Two of these cushion the battery of a small quadcopter against the plastic floor above it. Distances are from the battery's centre, along its length.

- The battery is 24 mm wide and 45 mm long, with soft pouch cells.
- The floor is flat from 10.5 to 22.9 mm towards each end and 24.8 mm wide. One pad goes on each of these areas.
- Between the two pads a strap, 1.5 mm thick, runs across the floor. The battery must not press on it.
- The closed strap pulls the battery up with about 14 N, shared by both pads. The strap's middle is 2.5 mm to the rear of the battery's centre.
- The pads have to stay put while the battery is out.
- 6,000 a year.

The strap's thickness sets the pad's. I choose foam 3 mm thick and count on 1 mm of squeeze. The remaining 2 mm keeps the middle of the battery 0.5 mm clear of the strap.

Each pad is 20 x 8 mm, which fits its strip of floor with room for placing by hand. The pads' middles are 16.5 mm either side of the battery's centre, so the rear pad is 14 mm from the strap's middle and the front one 19 mm. The rear pad carries 14 x 19 / 33 = 8.1 N and the front one 5.9 N. Over 157 mm² each, that is about 51 and 38 kPa, gentle enough for pouch cells. The foam's grade has to give that 1 mm at their mean, 45 kPa, which is to be tested. If it gives in proportion, the rear pad is squeezed by 1.15 mm, and even there the battery stays 0.35 mm clear of the strap's level.

Self-adhesive sheet, cut on a steel-rule die, holds the pad to the floor when the battery is out. The corners have a 2 mm radius, so they are less likely to peel as batteries slide in and out.

CAD program (FreeCAD, mm):

```python
"""Battery pad. The origin is the middle of the pad's lower face, 16.5 mm from the battery's centre; y runs along the battery and z up to the floor."""

import FreeCAD as App
import Part
from FreeCAD import Vector

PAD_SIZE = (20, 8, 3)
PAD_R = 2

length, width, height = PAD_SIZE
pad = Part.makeBox(length, width, height, Vector(-length / 2, -width / 2, 0))
upright_edges = [
    e for e in pad.Edges
    if abs(e.CenterOfMass.z - height / 2) < 1e-6
]
pad = pad.makeFillet(PAD_R, upright_edges)

result = pad
Part.show(result)
```
